A fixed pin on which one small rubber roller of a mecanum wheel turns.

Interfaces, along the pin:
- Two metal tabs with 3 mm holes, 30.6 mm apart over their outer faces.
- Between them a brass sleeve, 3 mm bore, 27 mm long, that must spin freely.

The wheel's tread is at 27 mm radius, and the pin's line passes 21 mm from the wheel's axis at 45 degrees to it. Nothing on the pin's ends may reach the floor. The load is 17 N across the pin. Customers fit the pins themselves with small pliers and must be able to replace a worn roller. We need 24,000 a year, so waste and machine time count.

At 24,000 a year a headed pin beats one turned from bar: the head is upset from wire with almost no waste, and only the groove is cut. Brass C260 heads well and doesn't rust.

The shank is 2.8 mm, which leaves 0.2 mm of play in the tabs and the sleeve. Even with the full 17 N at mid-span, 17 x 29 / 4 = 123 N·mm gives 57 MPa.

One end has a head 4.5 mm across and 0.6 mm thick, with a small raised centre that brings it to 1 mm. So low a head stays inside the tread. The other end has a groove 1.9 mm across and 0.6 mm wide for a standard E-clip, which pliers push on and off. The groove starts 31 mm from the head, 0.4 mm more than the tabs need, so the clip goes on without squeezing them. A 1 mm tip beyond the groove backs the clip, and its chamfer helps the pin find the second tab.

The part in CadQuery (millimetres):

```python
"""Roller axle. Head on z = 0, shank down."""

import cadquery as cq

AXLE_D = 2.8
AXLE_PLAY = 0.4
AXLE_HEAD_D, AXLE_HEAD_H, AXLE_DOME_H = 4.5, 0.6, 0.4
CLIP_GROOVE_D = 1.9
CLIP_GROOVE_W = 0.6
AXLE_TIP = 1
TAB_FACE = 15.3  # along the roller, from its middle to the outside of a tab
EDGE_BREAK = 0.3
AXLE_GROOVE_Z = 2 * TAB_FACE + AXLE_PLAY
AXLE_L = AXLE_GROOVE_Z + CLIP_GROOVE_W + AXLE_TIP

axle = (
    cq.Workplane("XY")
    .circle(AXLE_HEAD_D / 2)
    .extrude(AXLE_HEAD_H)
    .faces(">Z")
    .workplane()
    .circle(AXLE_D / 2)
    .extrude(AXLE_DOME_H)
    .faces("<Z")
    .workplane()
    .circle(AXLE_D / 2)
    .extrude(AXLE_L)
)
axle = axle.faces(">Z").edges().fillet(EDGE_BREAK)
axle = axle.faces("<Z").edges().chamfer(EDGE_BREAK)

clip_groove = (
    cq.Workplane("XY", origin=(0, 0, -AXLE_GROOVE_Z))
    .circle(AXLE_D)
    .circle(CLIP_GROOVE_D / 2)
    .extrude(-CLIP_GROOVE_W)
)

result = axle.cut(clip_groove)
```
